Design the back half of a life-size woman's head for an exhibition figure. Take the nodding axis as datum. A round metal spigot, 20 mm across, rises from 28 to 64 mm above it and carries the head; it has two 4.5 mm cross holes running front to back, at 36 and 56 mm. The face half meets this one in an upright plane 9 mm behind the axis, and has a pilot hole for a 4.2 mm screw in line with each cross hole. Below, the head nods by ±10 degrees over a neck 74 mm across. The crown should lie about 165 mm above the axis. It carries only itself, is seen from close by, and comes off for service. One a year.

A single free-form shell doesn't justify a mould, so I print it in PA12 with a 2.5 mm wall and keep the bosses in the same piece.

Both halves hang on the spigot by the same two screws, put in from behind where visitors look least. On this half each screw has a boss 11.5 mm across that reaches in to the spigot. It leaves 4 mm of material under the head, and an 8.7 mm bore through the back of the head for the screwdriver. Undoing two screws frees both halves.

The edge stops 0.25 mm short of the seam plane, half of a 0.5 mm hairline.

Underneath, a cone is taken out of the head, 82 mm across at the height of the axis and widening downward to 96 mm at 50 mm below it. It gives the 74 mm neck its room when the head nods.

The model, in FreeCAD:

```python
"""Skull. Heights (z) count from the floor: the nodding axis runs along x at y = 0, z = 1590 (NOD_Z). The face looks toward -y."""

import math

import FreeCAD as App
import Part
from FreeCAD import Vector

LEFT = 1
RIGHT = -1
NOD_Z = 1590
SPIGOT = 20
SPIGOT_HOLES = (36, 56)
WALL = 2.5
SEAM = 0.5
HEAD = [(1551, -23, 23, -78, -42, 2), (1554, -38, 38, -85, -8, 2.2), (1561, -53, 53, -87, 25, 2.3), (1572, -62, 62, -87, 48, 2.3), (1595, -69, 69, -86, 70, 2.25),
        (1630, -72, 72, -86, 88, 2.3), (1664, -72, 72, -86, 97, 2.4), (1700, -70, 70, -83, 96, 2.3), (1725, -61, 61, -72, 86, 2.2), (1742, -48, 48, -55, 69, 2.1),
        (1753, -27, 27, -29, 43, 2), (1756, -6, 6, -1, 15, 2)]


class Swell:
    def __init__(self, toward, at, z, across, up, down, rise, blunt=2, droop=0, slope=0, flare=0):
        self.toward, self.at, self.z = toward, at, z
        self.across, self.up, self.down = across, up, down
        self.rise, self.blunt = rise, blunt
        self.droop, self.slope, self.flare = droop, slope, flare


FORM = [Swell("front", 32, 1653, 22, 13, 14, -8, 2.6, 0.006), Swell("front", 35, 1672, 22, 9, 5, 2.5, 2, 0.014),  # eye sockets, arched brows
        Swell("front", 47, 1627, 19, 12, 17, 5, slope=0.35), Swell("front", 50, 1597, 12, 13, 13, -1.5), Swell("front", 62, 1680, 10, 16, 16, -2.5),  # cheek bones, cheeks, temples
        Swell("front", 0, 1586, 27, 22, 16, 5, 2.4), Swell("front", 0, 1559, 20, 8, 8, 4, 2.4), Swell("side", 8, 1636, 11, 18, 18, 4, 3)]  # muzzle, chin, ears
FEATURES = [Swell("front", 0, 1623, 9.5, 31, 9, 14, 2.4, flare=0.25), Swell("front", 0, 1620, 8, 9, 6, 6, 2.6),  # the nose's bridge and tip
            Swell("front", 11, 1617, 5.5, 7, 4.8, 7, 3), Swell("front", 7, 1613.5, 3, 2, 2, -3.5),  # its wings, nostrils
            Swell("front", 34, 1652, 15.5, 9, 8, 6.5, 3, 0.006), Swell("front", 34, 1651, 13, 4.4, 3, -2, 6, 0.006, slope=0.06), Swell("front", 34, 1651.5, 7, 5, 4, 1.4),  # lids, their opening, eyeballs
            Swell("front", 34, 1661, 14, 1.6, 1.6, -0.8, 2, 0.028), Swell("front", 0, 1602, 3.5, 8, 7, -1.4, 3),  # the lids' fold, the groove under the nose
            Swell("front", 7.5, 1590, 7.5, 5.5, 4, 2, 3, slope=-0.1), Swell("front", 0, 1589.5, 22, 5, 3.6, 3.8, 3.4, 0.011),  # upper lip
            Swell("front", 0, 1579.5, 20, 4.5, 6.5, 5.5, 3, 0.001), Swell("front", 0, 1584.8, 24, 1.8, 1.8, -2.4, 3, 0.008),  # lower lip, the line between them
            Swell("front", 27, 1578, 4, 5, 5, -1.4), Swell("front", 0, 1568.5, 15, 3.5, 3.5, -1.6, 2, 0.008)]  # the mouth's corners, the groove over the chin
Y = Vector(0, 1, 0)


def eased(rows, step, share=1):
    """Rows at even steps, on curves through the given ones that never overshoot. step: a function of the height."""
    spans = [math.hypot(b[0] - a[0], max(abs(v - u) for u, v in zip(a[1:], b[1:]))) for a, b in zip(rows, rows[1:])]
    rates = [[(v - u) / h for u, v in zip(a, b)] for a, b, h in zip(rows, rows[1:], spans)]
    slopes = [rates[0], *([2 * p * q / (p + q) if p * q > 0 else 0 for p, q in zip(a, b)] for a, b in zip(rates, rates[1:])), rates[-1]]

    def row_at(s, k=0):
        while k < len(spans) - 1 and s > spans[k]:
            s, k = s - spans[k], k + 1
        t, h = s / spans[k], spans[k]
        return [(1 + 2 * t) * (1 - t) ** 2 * a + t * (1 - t) ** 2 * h * p + t * t * (3 - 2 * t) * b + t * t * (t - 1) * h * q
                for a, b, p, q in zip(rows[k], rows[k + 1], slopes[k], slopes[k + 1])]

    marks = [0]
    while marks[-1] < sum(spans):
        marks.append(marks[-1] + share * step(row_at(marks[-1])[0]))
    return [row_at(s * sum(spans) / marks[-1]) for s in marks]


def ring(row, swells, count, crowd):
    """Points round one row, from the back; crowd packs them closer in front."""
    z, x0, x1, y0, y1, n = row
    points = []
    for k in range(count):
        t = 2 * math.pi * k / count
        t += crowd * math.sin(t)
        r = (abs(math.sin(t)) ** n + abs(math.cos(t)) ** n) ** (-1 / n)
        u, v = r * math.sin(t), r * math.cos(t)
        x, y = (x0 + x1 + u * (x1 - x0)) / 2, (y0 + y1 + v * (y1 - y0)) / 2
        x += sum(s.rise * math.exp(-((y - s.at) / s.across) ** 2 - abs((z - s.z) / (s.up if z > s.z else s.down)) ** s.blunt) * u for s in swells if s.toward == "side")
        shift = 0
        for s, side in ((s, side) for s in swells if s.toward == "front" for side in ((LEFT, RIGHT) if s.at else [1])):
            off = side * x - s.at
            high = z - s.z + s.droop * off ** 2 - s.slope * off
            upward = high / (s.up if high > 0 else s.down)
            far = math.hypot(off / s.across * (1 + s.flare * min(max(upward, 0), 1)), upward)
            if far < 3:
                shift -= math.sin(min(max(-v, 0) / 0.6, 1) * math.pi / 2) ** 2 * s.rise * math.exp(-far ** s.blunt)
        points.append(Vector(x, y + shift, z))
    return points


def skin(rows, swells, step, count, crowd, wall=0):
    """A smooth solid through rows. With wall: the room inside it."""
    for finer in range(20):  # a loft of a higher degree than 3 ripples: then the rows are set a little closer
        grid = [ring(row, swells, count, crowd) for row in eased(rows, step, 1 - 0.02 * finer)]
        if wall:
            last = len(grid) - 1
            grid = [[p + (line[(j + 1) % count] - line[j - 1]).cross(grid[min(i + 1, last)][j] - grid[max(i - 1, 0)][j]).normalize() * wall
                     for j, p in enumerate(line)] for i, line in enumerate(grid)]
            grid[0] = [Vector(p.x, p.y, rows[0][0] + wall) for p in grid[0]]
            grid[-1] = [Vector(p.x, p.y, rows[-1][0] - wall) for p in grid[-1]]
        wires = []
        for line in grid:
            curve = Part.BSplineCurve()
            curve.interpolate(Points=line, PeriodicFlag=True, Parameters=[float(k) for k in range(count + 1)])
            wires.append(Part.Wire([curve.toShape()]))
        solid = Part.makeLoft(wires, True, False, False, 8)
        side = next(f.Surface for f in solid.Faces if isinstance(f.Surface, Part.BSplineSurface))
        if side.VDegree <= 3:
            break
    return solid


SCREW_HEAD, CLEARANCE = 8, 4.5  # head across, clearance hole
SEAT = 4


def post(d, y, z, length=200):
    return Part.makeCylinder(d / 2, length, Vector(0, y, z), Y)


FACE_SEAM = 9

# the bosses and holes of the screws
bosses, holes = [], []
for hole_z in SPIGOT_HOLES:
    z = NOD_Z + hole_z
    near = SPIGOT / 2
    bosses.append(post(SCREW_HEAD + 3.5, near, z))
    holes.append(post(SCREW_HEAD + 0.7, near + SEAT, z).fuse(post(CLEARANCE, near - 0.1, z, SEAT + 1)))

how = dict(step=lambda z: min(1.7 + max(1566 - z, z - 1664, 0) / 4, 6), count=108, crowd=0.64)
room = skin(HEAD, FORM, wall=WALL, **how).cut(bosses)
head = skin(HEAD, FORM + FEATURES, **how).cut(room.Solids + holes)
head = head.cut(Part.makeCone(48, 41, 50, Vector(0, 1, NOD_Z - 50)))  # room for the neck as it nods

# the back half of the shell
skull = head.cut(Part.makeBox(800, 400 + FACE_SEAM + SEAM / 2, 4000, Vector(-400, -400, -2000)))

result = skull
Part.show(result)
```
